- Fits in both ends of two corner uprights of a cabin, for bolting them to the deck and the hood.
- Datum: the upright's outer corner.
- Uprights: bent from 3 mm sheet, 40 mm outer corner radius, shortest leg 95.5 mm, with a return of up to 40 mm at the end of each leg. They stand flat on their ends, and their outside must stay smooth.
- One M6 screw at each end, 25 mm from one outer face and 62 mm from the other. At one upright the two distances are swapped.
- The cabin and its folding door are earthed through the bolted faces, which must stay bare metal.
- The worst upright carries a folding door that tips it with about 212 N·m over its 1,181 mm height: 180 N sideways at each end.
- Indoors, welding dust.
- 200 a year.

One part can serve all four places if its outline is the same about the corner's diagonal. Then it is simply turned over where the screw's distances are swapped. So both legs are 78 mm from the datum, 37 mm deep at their ends, and joined by a slanted edge.

The edges sit 3 mm in, against the sheet's inner faces, with a 37 mm radius to match the bend. That puts the weld inside and leaves the outer faces untouched. At 78 mm the legs also stay 14 mm clear of the nearest return, which leaves room to weld.

The sideways force of 180 N passes through one M6 screw by friction. The 6.6 mm hole has at least 12 mm of metal round it. The plate is laser cut from 4 mm S235, a little thicker than the sheet that it is welded to, and powder coated with the upright. Its flush face is masked, so that it conducts to the deck or the hood.

CAD program (FreeCAD, mm):

```python
"""Upright shoe. Fillet welded from inside into each end of an upright, so that its flush face has no bead; bolted to the deck or the hood."""

import math

import FreeCAD as App
import Part
from FreeCAD import Vector

HALF_X = 590
CORNER_R = 40
MEDIUM = 3
THICK = 4
CLEAR = {2: 2.4, 3: 3.4, 4: 4.5, 5: 5.5, 6: 6.6, 8: 9, 16: 17}
WALL_RIM = 40
RIM_SCREW = 25
END_WALL_SCREWS = (-390, -90, 90, 390)
SHOE, SHOE_SCREW, LONG_SHOE = 78, 62, (218, 33)
inset = MEDIUM
long = False

length, depth = LONG_SHOE if long else (SHOE, WALL_RIM)
toe = [(length, inset), (length, depth)] + [(SHOE, depth)] * long
bottom = -THICK / 2

outline = [(CORNER_R, inset), *toe, (WALL_RIM, SHOE), (inset, SHOE), (inset, CORNER_R)]
points = [Vector(x, y, bottom) for x, y in outline]
middle = CORNER_R - (CORNER_R - inset) * math.sqrt(0.5)
corner = Part.Arc(points[-1], Vector(middle, middle, bottom), points[0]).toShape()
plan = Part.Wire(Part.makePolygon(points).Edges + [corner])
plate = Part.Face(plan).extrude(Vector(0, 0, THICK))

for x, y in [(RIM_SCREW, SHOE_SCREW)] + [(HALF_X + END_WALL_SCREWS[0], RIM_SCREW)] * long:
    plate = plate.cut(Part.makeCylinder(CLEAR[6] / 2, THICK, Vector(x, y, bottom)))

result = plate
Part.show(result)
```
